At the end of each drone arm is an open metal frame, 15 mm high. One of these parts closes its top and carries the motor; another closes its bottom. Datum: motor axis, x outward.

- The frame has M2.5 threads at x −39.7, y ±16.6 and x 25.5, y ±21.7, in bosses of 5.6 mm diameter.
- Its sides spread from 33 mm apart at the inner threads to 48 mm at the outer ones, and close in a round end at x 38.5.
- At the top, the arm's collar stands against the frame's inner end: a flat face at x −42.5, 17 mm wide and 1.5 mm high.
- The usual motor has M3 threads at x ±9.5 and y ±8. Others have four on a circle of 19 to 30 mm, or three on one of 32 mm.
- The shaft's end and its clip, 8 mm across, stick out below the motor.
- The motor's three leads, 3 mm thick each, go down into the frame and on into the arm.
- Thrust is 20 N, away from the frame.
- Mass at the arm's end counts double: keep it low.
- 3,600 a year.

One flat pattern for top and bottom keeps the stock simple and lets a crew turn a spare into either. I rout it from 1.5 mm phenolic laminate, which is light and cheap. At 20 N it should bend about 0.3 mm, an estimate still to be tested.

The outline follows the frame: 81 mm long, 39 mm wide over the inner bosses and 49 mm over the outer ones. The sheet is thus held at its four corners and rests on the side walls between them. Only its straight inner edge stands back from the frame's end, by 0.2 mm, at x −42.3. Flush with that end it would have no gap to the collar at the top, and the screw holes give only 0.1 mm of play, so a sheet routed slightly long would not go down flat.

A 10 mm hole clears the shaft and its clip. Around it are 3.1 mm holes for the usual cross pattern. Four diagonal slots take the motors on circles of 19 to 30 mm, and three more holes take those on 32 mm. Two further 10 mm holes lie on the centre line; the inner one, at x −32, lets the motor's leads through.

The model, in FreeCAD:

```python
"""Motor plate."""

import FreeCAD as App
import Part
from FreeCAD import Vector
from math import cos, radians, sin, sqrt

SHEET = 1.5
M25_CLEAR = 2.7
BOX_ROOT, BOX_TIP = -42.5, 38.5
COLLAR_GAP = 0.2  # inner edge to the arm's collar, for a sheet routed slightly long
BOSS_R, BOX_FILLET = 2.8, 3.1
ROOT_BOSS, TIP_BOSS = (BOX_ROOT + BOSS_R, 16.6), (25.5, 21.7)
SIDE_Y = 16.6  # the sides' half width at the root bosses
MOTOR_HOLE_D, MOTOR_HOLES_X = 10, (-32, 0, 25)
MOTOR_BOLT_D = 3.1
MOTOR_CROSS = (19, 16)  # standard M3 motor pattern, 16 x 19
MOTOR_SLOT_R, MOTOR_TRIPLE_R = (9.3, 15), 16  # M3 circles of 19 to 30; three on 32


def polar(r, angle, about=(0, 0)):
    return about[0] + r * cos(radians(angle)), about[1] + r * sin(radians(angle))


def mirrored(*points):
    return [(x, side * y) for x, y in points for side in (1, -1)]


def toward(center, point, r):
    """The point at distance r from center, in the direction of point."""
    return center + (point - center).normalize() * r


def arc(center, start, end):
    """The shorter arc about center from start to end."""
    middle = toward(center, (start + end) * 0.5, (start - center).Length)
    return Part.Arc(start, middle, end).toShape()


BOX_SCREWS = mirrored(ROOT_BOSS, TIP_BOSS)
SIDE_FROM = (ROOT_BOSS[0], SIDE_Y)
SIDE_TO = (TIP_BOSS[0], TIP_BOSS[1] + BOSS_R - 0.5)


def box_outline():
    """The box's tapered sides, round tip and filleted bosses, cut off at the collar."""
    root, tip = Vector(*ROOT_BOSS, 0), Vector(*TIP_BOSS, 0)
    side_from, side_to = Vector(*SIDE_FROM, 0), Vector(*SIDE_TO, 0)
    along = (side_to - side_from).normalize()
    out = Vector(-along.y, along.x, 0)
    reach = BOSS_R + BOX_FILLET

    # fillets between the side and its two bosses
    def side_fillet(boss, direction):
        rel = boss - side_from
        run = sqrt(reach**2 - (BOX_FILLET - rel.dot(out))**2)
        return side_from + out * BOX_FILLET + along * (rel.dot(along) + direction * run)

    c1 = side_fillet(root, 1)
    c2 = side_fillet(tip, -1)

    # fillet between the tip boss and the round tip
    x1, y1 = SIDE_TO
    tip_x = (BOX_TIP**2 - x1**2 - y1**2) / (2 * (BOX_TIP - x1))
    tip_r = BOX_TIP - tip_x
    tip_center = Vector(tip_x, 0, 0)
    distance = (tip - tip_center).Length
    u = (tip - tip_center).normalize()
    a = ((tip_r + BOX_FILLET)**2 - reach**2 + distance**2) / (2 * distance)
    h = sqrt((tip_r + BOX_FILLET)**2 - a**2)
    c3 = tip_center + u * a + Vector(u.y, -u.x, 0) * h

    inner_x = BOX_ROOT + COLLAR_GAP
    p0 = Vector(inner_x, root.y + sqrt(BOSS_R**2 - (root.x - inner_x)**2), 0)
    p1 = toward(root, c1, BOSS_R)
    p2 = c1 - out * BOX_FILLET
    p3 = c2 - out * BOX_FILLET
    p4 = toward(tip, c2, BOSS_R)
    p5 = toward(tip, c3, BOSS_R)
    p6 = toward(tip_center, c3, tip_r)

    half = [
        arc(root, p0, p1),
        arc(c1, p1, p2),
        Part.LineSegment(p2, p3).toShape(),
        arc(c2, p3, p4),
        arc(tip, p4, p5),
        arc(c3, p5, p6),
    ]
    round_tip = Part.Arc(p6, Vector(BOX_TIP, 0, 0), Vector(p6.x, -p6.y, 0)).toShape()
    other_half = [e.mirror(Vector(0, 0, 0), Vector(0, 1, 0)) for e in reversed(half)]
    inner_edge = Part.LineSegment(Vector(p0.x, -p0.y, 0), p0).toShape()
    return Part.Face(Part.Wire(half + [round_tip] + other_half + [inner_edge]))


MOTOR_BOLTS = ([(side * MOTOR_CROSS[0] / 2, 0) for side in (1, -1)] + mirrored((0, MOTOR_CROSS[1] / 2))
               + [polar(MOTOR_TRIPLE_R, a) for a in (60, 180, 300)])


def hole(x, y, d):
    return Part.makeCylinder(d / 2, SHEET + 2, Vector(x, y, -1))


def motor_slot(angle):
    r0, r1 = MOTOR_SLOT_R
    r = MOTOR_BOLT_D / 2
    a, b = Vector(r0, -r, -1), Vector(r1, -r, -1)
    c, d = Vector(r1, r, -1), Vector(r0, r, -1)
    wire = Part.Wire([
        Part.LineSegment(a, b).toShape(),
        Part.Arc(b, Vector(r1 + r, 0, -1), c).toShape(),
        Part.LineSegment(c, d).toShape(),
        Part.Arc(d, Vector(r0 - r, 0, -1), a).toShape(),
    ])
    slot = Part.Face(wire).extrude(Vector(0, 0, SHEET + 2))
    return slot.rotated(Vector(0, 0, 0), Vector(0, 0, 1), angle)


plate = box_outline().extrude(Vector(0, 0, SHEET))
cutters = [hole(x, 0, MOTOR_HOLE_D) for x in MOTOR_HOLES_X]
cutters += [hole(x, y, MOTOR_BOLT_D) for x, y in MOTOR_BOLTS]
cutters += [motor_slot(angle) for angle in (45, 135, 225, 315)]
cutters += [hole(x, y, M25_CLEAR) for x, y in BOX_SCREWS]
plate = plate.cut(cutters)

result = plate
Part.show(result)
```
